The tool of a digging arm turns on this shaft, which is itself fast to the two forearm bars. Positions run along it from the midplane between the bars.

- A hub block in each bar: bore 10 with a 3 mm keyway, from ±75.4 to ±90. Outside it the bar's 2 mm wall has a 4.5 mm hole on the axis, for a screw that must pull the hub up tight.
- Gearbox output: bore 12 with a 4 mm keyway, from -31 to 1.
- Encoder hub: bore 12, from 11 to 30, with an M3 set screw at 27 in line with the keyways.
- Loose spacers, bore 12.1, fill the rest between the hubs.

The gearbox's clutch slips at 7 N m. The tool loads the shaft sideways with 50 N near its middle, and hammers while it works. Dust is everywhere. We build one a year.

Torque enters in the middle and leaves at the ends, so the ends settle the strength. If one bar took all 7 N m, its end, which keyseat and screw hole cut down to an 8.2 mm round with a 4 mm bore, would see 7,000 / 102 mm³ = 69 MPa and its key 7,000 / 5 / (9 × 1.2) = 130 MPa. C45 carries both. Bending is slight: 50 N × 151 mm / 4 over 84 mm³, for the 9.5 mm left under the gearbox's keyseat, gives 22 MPa.

The middle is 11.99 mm and the ends 9.99, so the parts slide on with little play. Each step is a shoulder for a hub. The ends stop 0.3 mm short of the hubs' outer faces, so an M4 screw in the shaft's end clamps the hub and not the shaft.

All keyseats are milled in line in one clamping, which keeps both bars and the gearbox at the same angle. A shallow flat seat, 0.6 mm deep, takes the set screw, so its burr can't jam the encoder's hub. The shaft is turned first and ground to size last.

CAD program (CadQuery, mm):

```python
"""Wrist shaft."""

import cadquery as cq

BAR_W = 19
BAR_WALL = 2
FOREARM_Y = 82.5
HUB_PLAY = 0.4
SHAFT_D = 12
SHAFT_END_D = 10
SHAFT_PLAY = 0.01
ENCODER_HUB, ENCODER_COLLAR = (15, 13), (22, 6)  # diameter and length
TOOL_Y = -15
DRUM_FLOOR = 14
PITCH = {2: 0.4, 3: 0.5, 4: 0.7, 5: 0.8, 6: 1, 8: 1.25}
LEAD_IN = 0.3


def both(v):
    return -v, v


KEY_4 = (4, 20, 2.5, 1.8)
KEY_3 = (3, 12, 1.8, 1.4)
SET_SEAT = (4, 8, 0.6, 0)  # a shallow seat for a set screw


def keyseat(key, d, z):
    """A keyseat on the +x side of a shaft along z: key, diameter, z of its middle."""
    w, length, deep, _ = key
    return (
        cq.Workplane("YZ", origin=(d / 2 - deep, 0, z))
        .slot2D(length, w, 90)
        .extrude(deep + 0.5)
    )


HUB_T = BAR_W - 2 * BAR_WALL - HUB_PLAY
FOREARM_HUB_Y = FOREARM_Y + BAR_W / 2 - BAR_WALL - HUB_T
LINK_SHAFT_END = FOREARM_HUB_Y + HUB_T - 0.3

END_KEYS = [(KEY_3, SHAFT_END_D, y) for y in both(FOREARM_HUB_Y + 7.5)]
WRIST_HUB_Y = DRUM_FLOOR - 3
COLLAR_TAP_Z = ENCODER_HUB[1] + ENCODER_COLLAR[1] / 2
WRIST_KEYS = [(KEY_4, SHAFT_D, TOOL_Y), (SET_SEAT, SHAFT_D, WRIST_HUB_Y + COLLAR_TAP_Z), *END_KEYS]
screw = 4

# the thick middle, and the thinner shaft that runs out at both ends
middle = (
    cq.Workplane("XY")
    .cylinder(2 * FOREARM_HUB_Y, (SHAFT_D - SHAFT_PLAY) / 2)
    .edges("%CIRCLE")
    .chamfer(LEAD_IN)
)
shaft = (
    cq.Workplane("XY")
    .cylinder(2 * LINK_SHAFT_END, (SHAFT_END_D - SHAFT_PLAY) / 2)
    .edges("%CIRCLE")
    .chamfer(LEAD_IN)
    .union(middle)
)

for key, d, z in WRIST_KEYS:
    shaft = shaft.cut(keyseat(key, d, z))

# a countersunk tap in each end, with its drill going deeper
for end in ("<Z", ">Z"):
    shaft = (
        shaft.faces(end)
        .workplane()
        .cskHole(screw, screw + 1, 90, depth=3 * screw)
        .faces(end)
        .workplane()
        .hole(screw - PITCH[screw], depth=3 * screw + 3 * PITCH[screw])
    )

result = shaft
```
